A soft silicone spine needs a flexible member inside it to take a tether's 16 N pull from its free end back to its clamp. It must bend and twist with the rubber. Two a year.

X is from the base board's centre, Y from the centre line. Clamp sleeves, 8 mm: X 375, Y ±51. Spine: X 353 to 2078. The tether's tie, 4.8 wide, passes down and up at X 2050, just outside Y ±4.5.

Openings in the spine come in to Y ±40 before X 1000, and to ±23 beyond X 1090. Two grooves in its underside, 8 mm wide at Y ±33 from X 460 to 1010, rise past the member's level.

Mould pegs of 7 mm pass through at:
- Y 20: X 598, 808, 1018
- Y −20: 586, 796, 1006
- Y 12: 528 to 1578, every 210
- Y −12: 516 to 1566, every 210
- Y 4: 601 to 1861, every 210
- Y −4: 589, 799, 1009, 1219, 1429, 1849

Polyester mesh, 0.5 mm thick, suits this: it hardly stretches, it bends freely, and the silicone flows through it and locks. I cut it flat by laser, holes included.

The openings, grooves and pegs set the width. Up to the first arms it is 52 mm wide, which leaves 2.5 mm outside the pegs at Y ±20 and 3 mm to the grooves. Past them it narrows to 36 mm. At the full 52 mm it would stick out into the openings at ±23.

The narrowest section is 36 mm less one peg hole: 29 × 0.5 = 14.5 mm², so 16 N gives 1.1 MPa.

At the clamp it widens to 128 mm to go round both sleeves, so the pull ends on metal and not on rubber. At the far end two slots of 6 × 3 mm let the tie loop round the middle of the tape. Its edges bear on the slots there, so that spot needs a pull test.

CAD program (build123d, mm):

```python
"""Spine tape. Polyester mesh that carries the pull from the carabiner to the clamp's bolts."""

from collections import namedtuple
from build123d import *

NOTCH_X = 353
UNDER_X1 = 395
BOLT_X = 375
CLAMP_BOLTS = [(BOLT_X, s * y) for s in (1, -1) for y in (51, 86)]
SLEEVE_D = 8
SPINE_END = 2078
SHORT_X, LONG_X = 1055, (1615, 1898)
SADDLE_D = 7
SADDLE_PITCH = 210
SADDLE_STAGGER = 12
FLUTE_X = (460, 1010)
TAPE_HALF, TAPE_NECK, TAPE_HEAD, TAPE_T = 18, 26, 64, 0.5
STAY_W = 60
TIE_X = 2050
TIE_HALF = 4.5
TIE_SLOT = (6, 3)
Arm = namedtuple("Arm", "nose seat tip side pad chambers curl centre")
LONG = Arm(nose=(52, 21), seat=176, tip=575, chambers=43, curl=180, centre=(310, 90),
           side=[(89, 114), (98, 133), (93, 154), (85, 176), (74, 205), (65, 236), (53, 285), (45, 340), (37, 410), (29, 492), (22, 569)],
           pad=[(15, 91), (38, 91), (85, 128), (66, 172), (15, 172)])
SHORT = Arm(nose=(46, 14), seat=156, tip=500, chambers=37, curl=150, centre=(270, 78),
            side=[(81, 101), (89, 119), (85, 135), (78, 152), (67, 178), (58, 205), (46, 257), (36, 330), (28, 415), (20, 494)],
            pad=[(15, 83), (35, 83), (77, 117), (62, 152), (15, 152)])
PAIRS = [("short", SHORT_X, SHORT, 20), ("middle", LONG_X[0], LONG, 12), ("end", LONG_X[1], LONG, 4)]
SUB = Mode.SUBTRACT
STAY_XS = [x for _, x, _, _ in PAIRS]
SADDLES = [(peg, s * y) for _, x, _, y in PAIRS for s in (1, -1)
           for peg in range(x - STAY_W // 2 - SADDLE_D - SADDLE_STAGGER * (s < 0), FLUTE_X[0], -SADDLE_PITCH) if all(abs(peg - stay) > STAY_W / 2 for stay in STAY_XS)]

half = [(NOTCH_X, TAPE_HEAD), (UNDER_X1 - 5, TAPE_HEAD), (UNDER_X1, 2 * TAPE_HALF), (UNDER_X1 + 60, TAPE_NECK), (SHORT_X - STAY_W / 2, TAPE_NECK),
        (SHORT_X + STAY_W / 2, TAPE_HALF), (SPINE_END, TAPE_HALF)]
with BuildPart() as part:
    with BuildSketch():
        Polygon(*[(x, -y) for x, y in half], *half[::-1], align=None)
        with Locations(*[p for p in CLAMP_BOLTS if abs(p[1]) < TAPE_HEAD]):
            Circle(SLEEVE_D / 2, mode=SUB)
        with Locations(*SADDLES):
            Circle(SADDLE_D / 2, mode=SUB)
        with Locations(*[(TIE_X, s * (TIE_HALF + TIE_SLOT[1] / 2)) for s in (1, -1)]):
            Rectangle(*TIE_SLOT, mode=SUB)
    extrude(amount=TAPE_T)

result = part.part
```
